The slipping clutch of a turntable is loaded by a disc spring, and this part holds the spring down.
- It rests on the end of a steel hub, 24 mm in diameter.
- One M5 cap screw on the axis pulls it against that end.
- The spring is 50 mm across. Its outer edge, at a radius of 24.4 mm, pushes up with 3.5 kN, level with the hub's end.
- The turntable's underside passes 18 mm above the hub's end; the screw's head, 5 mm high, must fit below it too.
- Hub, spring and this part turn together.
- Indoors, dry. 60 a year.

A plain disc is enough: laser-cut from 8 mm mild steel and zinc-plated, with a 5.5 mm hole for the screw. Nothing needs turning, because the sheet's own faces are flat enough for spring and hub.

It measures 52 mm across, so the whole 50 mm spring is covered with a millimetre to spare.

The thickness comes from bending. Cut the disc along a diameter: half the spring's force, 1,750 N, acts 0.64 x 24.4 = 15.5 mm from the cut, which makes 27 N m. The section is 46.5 mm wide beside the hole, so 46.5 x 8²/6 = 496 mm³, and the stress is 55 MPa. S235 has four times that. A 4 mm plate would see 220 MPa, nearly yield, and would let the spring relax.

With the screw's head it stands 13 mm high, 5 mm under the turntable.

CAD program (CadQuery, mm):

```python
"""Pressure plate."""

import cadquery as cq

CLEAR = {3: 3.4, 4: 4.5, 5: 5.5, 6: 6.6, 8: 9, 10: 11, 12: 12.5}


def make_ring(inner, outer, height, z=0):
    """Washers, spacers and bearing rings."""
    ring = cq.Workplane("XY", origin=(0, 0, z)).circle(outer / 2)
    if inner:
        ring = ring.circle(inner / 2)
    return ring.extrude(height)


PRESSURE_T = 8


def make_pressure_plate():
    return make_ring(CLEAR[5], 52, PRESSURE_T)


result = make_pressure_plate()
```
